This part covers the rim of a stump grinder's cutting wheel and helps to tie the wheel's mounting to the arm. Datum: the wheel's axle and the outer face of the wall plate that carries the gearbox.

- The wall's edge is a half circle of 370 mm radius over the axle, with straight sides below it. The hood is welded to its outer face.
- Teeth sweep a circle of 330.3 mm radius; keep at least 15 mm clear.
- The wheel's shaft ends 117 mm out from the wall. A flat guard closes the open side beyond it.
- The arm's box tube, 80 mm wide and 100 mm high, meets the front at axle height, beside the wall. Its end is welded on all round.
- The cut pushes sideways with up to 1.6 kN, 330 mm under the axle, on every pass.
- Stones and wet chips strike the inside.
- Yearly need: 300.

The side push twists the mounting with 1.6 × 0.33 = 0.53 kN·m, and some of that goes through this strip into the end of the arm's tube. So the tube's weld sets the thickness, not the chips. Bending stress in a plate falls with the square of its thickness; at 10 mm the stress beside the weld is estimated at about 100 MPa, against 235 MPa yield for S235. That is still to be tested over many passes.

The strip is laser-cut and rolled to one radius between two straight ends, which suits plain plate rolls. Outside it follows the wall at 370 mm; inside, 360 mm leaves nearly 30 mm to the teeth.

The straight ends run 56 mm below the axle. The tube reaches 50 mm down, so 6 mm remains for its lower weld. A width of 146 mm puts the open edge 29 mm beyond the shaft's end.

CAD program (FreeCAD, mm):

```python
"""Hood."""

import FreeCAD as App
import Part
from FreeCAD import Vector

HOOD_R, HOOD_W, SKIRT = 370, 146, 56
HOOD_T = 10  # the hood's front end takes the wheel's side load into the arm's tube

inner_r = HOOD_R - HOOD_T

outline = Part.Wire([
    Part.makeLine(Vector(HOOD_R, -SKIRT, 0), Vector(HOOD_R, 0, 0)),
    Part.Arc(Vector(HOOD_R, 0, 0), Vector(0, HOOD_R, 0), Vector(-HOOD_R, 0, 0)).toShape(),
    Part.makeLine(Vector(-HOOD_R, 0, 0), Vector(-HOOD_R, -SKIRT, 0)),
    Part.makeLine(Vector(-HOOD_R, -SKIRT, 0), Vector(-inner_r, -SKIRT, 0)),
    Part.makeLine(Vector(-inner_r, -SKIRT, 0), Vector(-inner_r, 0, 0)),
    Part.Arc(Vector(-inner_r, 0, 0), Vector(0, inner_r, 0), Vector(inner_r, 0, 0)).toShape(),
    Part.makeLine(Vector(inner_r, 0, 0), Vector(inner_r, -SKIRT, 0)),
    Part.makeLine(Vector(inner_r, -SKIRT, 0), Vector(HOOD_R, -SKIRT, 0)),
])

result = Part.Face(outline).extrude(Vector(0, 0, HOOD_W))
Part.show(result)
```
